Inside each breaker pole a coil fires a steel plunger on a short circuit. I want you to design the tube that guides the plunger and keeps it apart from the winding. We need 120,000 a year.

All positions are along the axis from the inner face of the steel frame's lower leg. The upper leg's inner face is at 16.6 mm. The lower leg is 1.2 mm thick and has an open slot 6.9 mm wide. The coil's bore is 8.0 mm.

A fixed steel core, 5.85 mm in diameter, fills 13.2 to 16.6 mm and should hold in the tube during handling. The plunger is 5 mm in diameter and 15 mm long. A spring of about 3 N returns it to rest with its lower end at -4.8 mm; it flies 3 mm to the core. A wall of the shell stands at -7.3 mm. The winding gets hot, and an arc may burn nearby.

The plunger rests below the frame's leg, so the tube can't end there. Its 7.8 mm body fills the space between the legs inside the coil. A 6.9 mm neck goes on through the slot to -5.8 mm and ends in a 1 mm floor, on which the plunger comes to rest.

Glass-filled, flame-retardant PBT keeps its shape beside a hot winding. The tube is injection moulded on a core pin, which has to draw out of a deep, narrow bore. The bore therefore tapers by 0.5° a side, from 5.5 mm at the steel core to 5.2 at the floor. Even there the plunger keeps 0.2 mm of play.

At the open end a straight seat, 5.8 mm wide and 3.4 deep, grips the core with 0.05 mm of press. Walls are about 1 mm in the body and 0.8 in the neck, all that the slot and the coil allow.

CAD program (CadQuery, mm):

```python
"""Coil tube."""

import cadquery as cq

FRAME_X = (-21, -4.4)
TUBE_D = 7.8
TUBE_NECK = 6.9
TUBE_BORE = 5.5
TUBE_FLOOR = 1
TUBE_DRAFT = 0.5
CORE_D = 5.85
CORE_L = 3.4
CORE_TIGHT = 0.05
PLUNGER_L = 15
PLUNGER_TRAVEL = 3
PLUNGER_X = FRAME_X[1] - CORE_L - PLUNGER_TRAVEL - PLUNGER_L  # it stands through the frame's lower leg over its whole travel, so only the core pulls on it


def level(z):
    """A workplane at height z that faces down."""
    return cq.Workplane("YX", origin=(0, 0, z))


length, floor = FRAME_X[1] - FRAME_X[0], PLUNGER_X - FRAME_X[0]

tube = level(length).circle(TUBE_D / 2).extrude(length, taper=TUBE_DRAFT)
neck = level(0).circle(TUBE_NECK / 2).extrude(TUBE_FLOOR - floor, taper=TUBE_DRAFT)
core = level(length).circle((CORE_D - CORE_TIGHT) / 2).extrude(CORE_L)
bore = level(length - CORE_L).circle(TUBE_BORE / 2).extrude(length - CORE_L - floor, taper=TUBE_DRAFT)

result = tube.union(neck).cut(core).cut(bore)
```
